A quadcopter's motion sensor sits on a board 16 mm square and 0.8 thick, which must float on a 3 mm foam pad and touch nothing else but its ribbon, 3.5 mm wide, leaving toward -y. The enclosure for it stands on the main circuit board, 1 mm thick, over a processor up to 1.6 mm tall, and may use two slots in that board, 7.4 mm long in y and 2 wide, centred 12.55 mm to either side of the middle. A lid with a square plug of 18.88 mm, 1.6 mm deep, is pressed into its top, and 50,000 enclosures a year go into dry indoor and garden use.

The board slots invite clips, so the box fastens itself and needs no screws near the sensor. ABS moulds them in one piece with the walls.

The box is 21 mm square at its mouth, where the walls are 1.1 mm thick. Four corner feet hold its floor 1.8 mm over the main board, clear of the processor. Inside it is at least 18.6 mm square, which leaves the floating board 1.3 mm a side. The mouth is 18.8 mm, so the lid's plug is pressed in by 0.08. A notch 4.5 mm wide lets the ribbon out above the sensor board.

The clips hang from the top edge, not the floor, which gives them about 9 mm of free length. Each is some 1.16 mm thick and must bend 0.55 mm to pass its slot: 1.5 × 1.16 × 0.55 / 9² = 1.2 % strain, which ABS stands. The barbs' backs slope to take up variation in the board's thickness, for a 1 mm board comes 0.9 to 1.1 thick. Backs that fell only from 1.0 to 1.1 mm below its top would leave the box 0.1 mm loose on the thinnest, to rattle round the motion sensor, and the barbs no room to catch on the thickest. So they run from 0.85 mm below the board's top at the clip to 1.2 mm at the barb's edge. At the slot's edge, 0.05 mm out from the clip, the back lies 0.88 mm down, so it still bears on the thinnest board. On the thickest the clip stays bent by 0.6 × 0.25 / 0.35 - 0.05 = 0.38 mm, and 0.17 mm of the barb's 0.55 mm still holds.

The part in build123d (millimetres):

```python
"""Sensor box."""

import math
from build123d import *

DRAFT = 0.6
MAIN_T = 1
BOX_W, BOX_WALL, BOX_FEET, BOX_H, BOX_CLIP_X, BOX_CLIP_W, RIBBON_W = 21, 1.1, 1.8, 9.2, 12.9, 5, 3.5
BOX_MOUTH, LID_PLUG = BOX_W - 2 * BOX_WALL, 1.6
SENSOR_T = 0.8
LINER_T = 3
SENSOR_Z = BOX_FEET + BOX_WALL + LINER_T


def polygon(corners, radius=0):
    with BuildSketch() as sketch:
        Polygon(*corners, align=None)
        if radius:
            fillet(sketch.vertices(), radius)
    face = sketch.face()
    return face if face.normal_at().Z > 0 else -face


def oblong(length, width, radius=0, at=(0, 0)):
    return polygon([(at[0] + a * length / 2, at[1] + b * width / 2) for a, b in ((-1, -1), (1, -1), (1, 1), (-1, 1))], radius)


def drawn(face, root, tip, draft=DRAFT, grow=0):
    """A drafted prism between two heights. It has the face's size, plus grow, at its tip and widens toward its root."""
    wire, spread = face.outer_wire(), abs(tip - root) * math.tan(math.radians(draft))
    ends = [(wire.offset_2d(more, kind=Kind.INTERSECTION) if abs(more) > 1e-6 else wire).moved(Pos(0, 0, z)) for more, z in ((grow + spread, root), (grow, tip))]
    return Solid.make_loft(ends, ruled=True) if draft else Solid.extrude(Face(ends[0]), (0, 0, tip - root))


def pin(d, root, tip, draft=DRAFT, lead=0):
    """A boss, or the core pin of a hole: d at its tip, widening toward its root. lead chamfers the tip; a negative one flares the root."""
    r, way = d / 2, math.copysign(1, tip - root)
    wide = r + abs(tip - root) * math.tan(math.radians(draft))
    foot = [(wide - lead, root), (wide, root - way * lead)] if lead < 0 else [(wide, root)]
    head = [(r, tip - way * lead), (r - lead, tip)] if lead > 0 else [(r, tip)]
    return turned([(0, root), *foot, *head, (0, tip)])


def turned(profile):
    """A solid of revolution about z from (radius, z) corners."""
    return Solid.revolve(Plane.XZ * polygon(profile), 360, Axis.Z)


def clip_band():
    """The width of the sensor box's clips, drafted both ways from the box's underside."""
    with BuildPart() as band:
        for tip in (-MAIN_T - 2, BOX_H):
            add(drawn(oblong(2 * BOX_W, BOX_CLIP_W), BOX_FEET, tip, 1))
    return band.part


inside, hook, x = BOX_MOUTH - 0.2, -MAIN_T, BOX_CLIP_X
with BuildPart() as box:
    add(drawn(oblong(BOX_W, BOX_W, 1.5), BOX_FEET, BOX_H))
    with GridLocations(inside - 1, inside - 1, 2, 2):
        add(pin(2, BOX_FEET, 0))
    with BuildPart():  # clips through the main board; the barbs' backs slope from 0.85 to 1.2 below its top, to hold it at 0.9 to 1.1 thick
        with BuildSketch(Plane.XZ):
            Polygon((BOX_W / 2 - 0.5, BOX_H), (BOX_W / 2 - 0.5, BOX_FEET), (BOX_W / 2 + 0.1, BOX_FEET), (BOX_W / 2 + 0.2, BOX_H - 1.2), (x - 0.65, BOX_H - 1.2),
                    (x - 0.55, hook - 1.9), (x + 0.55, hook - 1.9), (x + 1.2, hook - 0.5), (x + 1.2, hook - 0.2), (x + 0.6, hook + 0.15), (x + 0.5, BOX_H), align=None)
            mirror(about=Plane.YZ)
        extrude(amount=BOX_CLIP_W, both=True)
        add(clip_band(), mode=Mode.INTERSECT)
    add([drawn(oblong(inside, inside, 0.5), BOX_H, BOX_FEET + BOX_WALL), drawn(oblong(BOX_MOUTH, BOX_MOUTH, 0.5), BOX_H, BOX_H - LID_PLUG - 0.2, 0)], mode=Mode.SUBTRACT)
    add(drawn(oblong(RIBBON_W + 1, 4, 0, (0, -BOX_W / 2)), BOX_H, SENSOR_Z + SENSOR_T, 0), mode=Mode.SUBTRACT)

result = box.part
```
